A 32 mm wide toothed belt runs on a pulley 34 mm wide and 62.4 mm over its teeth, and needs a guide at each side so that it cannot climb off; the belt's back stands at 65.4 mm diameter. The pulley sits on a 40 mm hub between a 47 mm spacer below and a 58 mm locknut above, which clamp the whole stack, with 1.5 mm of hub length left for each guide. At assembly the slack belt has to be laid over the upper guide by hand. Two go into each robot, so 400 a year.

The belt presses sideways only lightly, so a plain ring of sheet is enough. Turning a rim onto the pulley would stop it being cut from ready-toothed bar.

The outside is 68 mm. That stands 1.3 mm above the belt's back, enough to guide the full edge yet low enough for the slack belt to pass over. The bore is 40.4 mm: it drops over the hub freely and stays nearly concentric.

Thickness is the 1.5 mm that the stack allows. The locknut and the spacer grip the ring against the pulley's face, so it needs no holes of its own. It is laser-cut from DC01 steel, tumbled so that no burr can cut the belt, and zinc plated. Both sides use the same ring.

The part in build123d (millimetres):

```python
"""Roll pulley flange."""

import math
from typing import NamedTuple
from build123d import *

PITCH = {3: 0.5, 4: 0.7, 5: 0.8, 6: 1.0, 8: 1.25, 10: 1.5, 12: 1.75, 14: 2.0}
TAP_DRILL = {3: 2.5, 4: 3.3, 5: 4.2, 6: 5.0, 8: 6.8, 10: 8.5, 12: 10.2}
SHEET = 1.5
HUB_BEARING = (40, 62, 12)
BELT_PITCH = 5
CORD_DEPTH = 0.61
ROLL_TEETH = 40
ROLL_BELT_W = 32
ROLL_FLANGE_D = 68
BELT_PLAY = 2
MODULE = BELT_PITCH / math.pi
ROLL_PULLEY_W = ROLL_BELT_W + BELT_PLAY
FLIP = Rot(180, 0, 0)
STANDING = (Align.CENTER, Align.CENTER, Align.MIN)
HANGING = (Align.CENTER, Align.CENTER, Align.MAX)


def on_top(points, z):
    """Places on a face that looks up."""
    return [Pos(x, y, z) for x, y in points]


def below(points, z):
    """Places on a face that looks down."""
    return [Pos(x, y, z) * FLIP for x, y in points]


def behind(points, x):
    """Places (y, z) on a face that looks along +x."""
    return [Pos(x, y, z) * Rot(0, 90, 0) for y, z in points]


class Holes(NamedTuple):
    """Equal holes; each place lies on the face, with its z pointing out of the metal."""
    places: list
    d: float
    depth: float
    tap: int = 0
    thread: float = 0
    sink: float = 0
    sink_depth: float = 0
    blind: bool = False
    ream: float = 0


def tapped(places, m, thread, through=False):
    return Holes(places, TAP_DRILL[m], thread + (0 if through else 3 * PITCH[m]), m, thread, blind=not through)


def disc(d, z0, z1, at=((0, 0),), mode=Mode.ADD):
    with Locations(*on_top(at, min(z0, z1))):
        Cylinder(d / 2, abs(z1 - z0), align=STANDING, mode=mode)


def bore(d, z0, z1, at=((0, 0),), lead=0.0):
    """A bore from its mouth at z0 to its floor at z1."""
    disc(d, z0, z1, at, Mode.SUBTRACT)
    if lead:
        with Locations(*(on_top if z0 > z1 else below)(at, z0)):
            Cone(d / 2, d / 2 + lead, lead, align=HANGING, mode=Mode.SUBTRACT)


def tip_radius(teeth):
    return teeth * MODULE / 2 - CORD_DEPTH


class Pulley(NamedTuple):
    teeth: int
    width: float
    bore: int
    screw_z: float = 0

    @property
    def set_screw(self):
        return tapped(behind([(0, self.screw_z)], tip_radius(self.teeth)), 4, tip_radius(self.teeth) - self.bore / 2 - 1, True)


ROLL_PULLEY = Pulley(ROLL_TEETH, ROLL_PULLEY_W, HUB_BEARING[0])
d = ROLL_FLANGE_D
inside = ROLL_PULLEY.bore + 0.4
thickness = SHEET

with BuildPart() as part:
    disc(d, 0, thickness)
    bore(inside, 0, thickness)

result = part.part
```
